An adjustable heater thermostat senses air temperature with this part, which lifts a contact blade through a ceramic pin as the air warms. Distances are from the axis of the clamped stack that holds it.

- Clamp: 330 N between flat faces 11 mm across, round a square ceramic post 7 mm wide with corners clipped by 1.3 mm.
- Pin: on the upper face at 23.5 mm, with a foot 7.5 mm across and a 2 mm peg that passes through to a clip below.
- Motion: upward on warming. The setting shaft shifts the opening point by at least 1.05 mm at the pin, and this must cover 50 K or more.
- Load: up to 0.5 N down on the pin.
- The finished stack is aged once at 200 °C.
- Fitted upside down, the part would never open the contacts, so the assembly jig must be able to refuse it.
- 3,000 are needed a year.

Thickness decides the setting range. The strip is free from the clamp's edge at 5.5 mm to the pin, 18 mm. With a common grade that bends 20.8 millionths per kelvin, 0.4 mm strip moves 20.8e-6 x 18² / 0.4 = 0.017 mm/K, so 1.05 mm covers 62 K. At 0.3 mm it would move 0.022 mm/K and cover only 47 K.

The pin's load is light: 0.5 x 18 / (9.5 x 0.4² / 6) = 36 MPa at the clamp.

The tongue is 9.5 mm wide and ends at 27.5 mm, so the pin's whole foot rests on it. A 7.2 mm square eye fits the post and keeps the strip pointing the right way.

The high-expansion side goes down. One tip corner has a notch of 2 mm radius, which lets the jig accept the strip only that way up and still clears the pin's foot.

It is laser-cut flat, which saves a die at 3,000 a year.

The model, in FreeCAD:

```python
"""Bimetal strip. High-expansion side down, so that it curls upward as it warms."""

import math

import FreeCAD as App
import Part
from FreeCAD import Vector

PUSH_AT = 23.5
STACK_D = 11
TUBE_CORNER = 1.3
EYE = 7.2
PEG_HOLE = 2.2
CLIP = 0.9
BIMETAL_T, BIMETAL_L, BIMETAL_W = 0.4, 27.5, 9.5  # TB20110, 0.017 mm/K at the pin: at least 62 K over the setting shaft's range
NOTCH_D = 4  # one corner is notched, so that the jig takes the bimetal only right side up


def eye(width):
    """The ceramic post's square, with clipped corners."""
    a = width / 2
    b = a - TUBE_CORNER
    points = [(a, -b), (a, b), (b, a), (-b, a), (-a, b), (-a, -b), (-b, -a), (b, -a), (a, -b)]
    return Part.Face(Part.makePolygon([Vector(x, y, 0) for x, y in points]))


def disc(x, y, d):
    return Part.Face(Part.Wire(Part.makeCircle(d / 2, Vector(x, y, 0))))


def leaf_flat(length, width, *holes, notch=0):
    """Blank of the strip: an eye for the post and a tongue with clipped corners."""
    r = STACK_D / 2
    y = width / 2
    root = math.sqrt(r**2 - y**2)  # where the tongue leaves the round end
    tongue = Part.makePolygon([
        Vector(root, -y, 0),
        Vector(length - CLIP, -y, 0),
        Vector(length, -y + CLIP, 0),
        Vector(length, y - CLIP, 0),
        Vector(length - CLIP, y, 0),
        Vector(root, y, 0),
    ])
    round_end = Part.Arc(Vector(root, y, 0), Vector(-r, 0, 0), Vector(root, -y, 0)).toShape()
    flat = Part.Face(Part.Wire(tongue.Edges + [round_end]))
    flat = flat.cut(eye(EYE))
    for at, d in holes:
        flat = flat.cut(disc(at, 0, d))
    if notch:
        flat = flat.cut(disc(length, -y, notch))
    return flat


BIMETAL_FLAT = leaf_flat(BIMETAL_L, BIMETAL_W, (PUSH_AT, PEG_HOLE), notch=NOTCH_D)

result = BIMETAL_FLAT.extrude(Vector(0, 0, BIMETAL_T))
Part.show(result)
```
